- Carries the video antenna at a small quadcopter's tail and covers the receiver's antenna.
- Datum: upper face of the lower plate, midway between the rear posts; y forward, z up.
- Posts: 3.5 mm diameter at x = ±5.5, 14 mm high, with a plate above and below.
- Video antenna: points to the rear, 3.4 mm across, and reaches 20.5 mm beyond the 4 mm to be held, 24.5 mm in all. The 4 mm to be held are 5.2 mm across. Its lead ends in a plug 2.9 mm over the corners, which must pass through. It has to be replaceable without glue.
- A battery slides in overhead at z = 15.5; the antenna must stay below that.
- Receiver antenna: a carrier 5 x 7 x 0.6 mm lying at z = 0 from y = 0.8 to -6.2, with a chip 1.3 mm high on its rear end. Its lead, 0.8 mm thick, lies on the carrier and leaves forward, between the posts.
- Rigid filament only; 200 needed a year.

Two sleeves with 3.8 mm bores drop over the posts, joined by a web 4.4 mm thick. At 14 mm high they are trapped between the plates, so no screw is needed.

The antenna rises 8 degrees to the rear from z = 9.6. Its tip tops out at 14.1 mm, which is 1.4 mm under the battery's path.

It sits in a 7.6 mm boss. The bore is 5.5 mm, with six ribs that bite 0.05 mm, so the antenna pushes in and pulls out again. Behind it a 3.8 mm hole passes the lead's plug.

I print it upright in PETG. The boss would overhang, so a 4 mm keel slopes up under it at 45 degrees and carries it.

At the foot a lip 3 mm thick reaches back over the receiver's antenna. It is hollowed from below to the shape of carrier and chip, and leaves 0.95 mm over the chip.

CAD program (build123d, mm):

```python
"""Tail mount."""

from functools import cache
from math import cos, radians, sin
from build123d import *

BELLY, BOTTOM_T = 2, 3  # underside of the bottom plate above the floor, and its thickness
DECK = BELLY + BOTTOM_T
STANDOFF_D = 3.5
STANDOFF_L = 14
REAR_POST = (5.5, -28)
PLAY = 0.15
RIB_R = 0.5
RIB_GRIP = 0.05
SLEEVE_D, SLEEVE_BORE = 6, STANDOFF_D + 2 * PLAY
ANTENNA_TILT, ANTENNA_AT = 8, (0, -31, 14.6)  # its tip stays 1.4 under the pack's way
FERRULE_D = 5.2
FERRULE_IN = 4
BOSS_D, BOSS_OUT, COAX_HOLE = 7.6, 0.5, 3.8  # the hole passes the lead's U.FL plug, 2.9 over its corners
KEEL_W = 4
WEB_T = 4.4
LIP_W, LIP_FLARE, LIP_L, LIP_BOW, LIP_T, LIP_R = 10.2, 0.4, 6.7, 0.7, 3, 0.8
AERIAL_W = 5
AERIAL_L = 7
AERIAL_T = 0.6
AERIAL_Y = -27.2
AERIAL_CHIP = (3.2, 1.6, 1.3)
ON_FLOOR = (Align.CENTER, Align.CENTER, Align.MIN)


def turned(point, angle):
    a = radians(angle)
    return point[0] * cos(a) - point[1] * sin(a), point[0] * sin(a) + point[1] * cos(a)


def polar(r, angle):
    return turned((r, 0), angle)


def from_below(x, y, z):
    return Location((x, y, z), (180, 0, 0))


TAIL_SEAT = Location((0, REAR_POST[1], DECK))
ANTENNA_PLANE = Plane(ANTENNA_AT, x_dir=(1, 0, 0), z_dir=(0, *polar(1, 180 - ANTENNA_TILT)))
RIB_IN = RIB_R - RIB_GRIP  # from the face that a rib grips to the rib's axis


@cache
def make_tail_mount():
    """The origin lies on the deck, between the rear standoffs."""
    sleeves = [(-REAR_POST[0], 0), (REAR_POST[0], 0)]
    mouth = Plane(TAIL_SEAT.inverse() * Location(ANTENNA_PLANE.offset(BOSS_OUT)))
    end, chin = LIP_W / 2 + LIP_FLARE, mouth.origin - Vector(0, *polar(BOSS_D / 2, 90 - ANTENNA_TILT))
    with BuildPart() as mount:
        with BuildSketch():
            with Locations(*sleeves):
                Circle(SLEEVE_D / 2)
            Rectangle(2 * REAR_POST[0], WEB_T)
        extrude(amount=STANDOFF_L)
        with BuildSketch() as lip:  # lip over the receiver's antenna
            with BuildLine():
                Polyline((-end, -LIP_L), (-LIP_W / 2, 0), (LIP_W / 2, 0), (end, -LIP_L))
                ThreePointArc((end, -LIP_L), (0, -LIP_L - LIP_BOW), (-end, -LIP_L))
            make_face()
            fillet(lip.vertices().group_by(Axis.Y)[0], LIP_R)
        extrude(amount=LIP_T)
        with BuildSketch(mouth):  # boss for the video antenna
            Circle(BOSS_D / 2)
        extrude(amount=-FERRULE_IN)
        with BuildSketch(Plane.YZ):  # keel, on which the boss prints
            Polygon((0, chin.Z + chin.Y), (0, chin.Z + 1), (chin.Y + 0.2, chin.Z + 1), (chin.Y, chin.Z), align=None)
        extrude(amount=KEEL_W / 2, both=True)
        with BuildSketch(mouth):
            Circle(FERRULE_D / 2 + PLAY)
            with PolarLocations(FERRULE_D / 2 + RIB_IN, 6):  # the antenna is pushed in between six ribs, and can be pulled out
                Circle(RIB_R, mode=Mode.SUBTRACT)
        extrude(amount=-BOSS_OUT - FERRULE_IN, mode=Mode.SUBTRACT)
        with Locations(mouth):
            CounterSinkHole(COAX_HOLE / 2, FERRULE_D / 2 + 0.4, depth=12, counter_sink_angle=90)
        with Locations((0, AERIAL_Y - AERIAL_L / 2 - REAR_POST[1], 0)):  # room for the chip antenna, open below
            Box(AERIAL_W + 2 * PLAY, AERIAL_L + 2 * PLAY, AERIAL_T + PLAY, align=ON_FLOOR, mode=Mode.SUBTRACT)
        with Locations((0, AERIAL_Y - AERIAL_L - PLAY - REAR_POST[1], 0)):  # and for its chip and lead
            Box(AERIAL_CHIP[0] + 2 * PLAY, 2 * AERIAL_L, AERIAL_T + AERIAL_CHIP[2] + PLAY, align=(Align.CENTER, Align.MIN, Align.MIN), mode=Mode.SUBTRACT)
        with Locations(*[from_below(x, y, 0) for x, y in sleeves]):
            CounterSinkHole(SLEEVE_BORE / 2, SLEEVE_BORE / 2 + 0.2, counter_sink_angle=90)
    return mount.part


result = make_tail_mount()
```
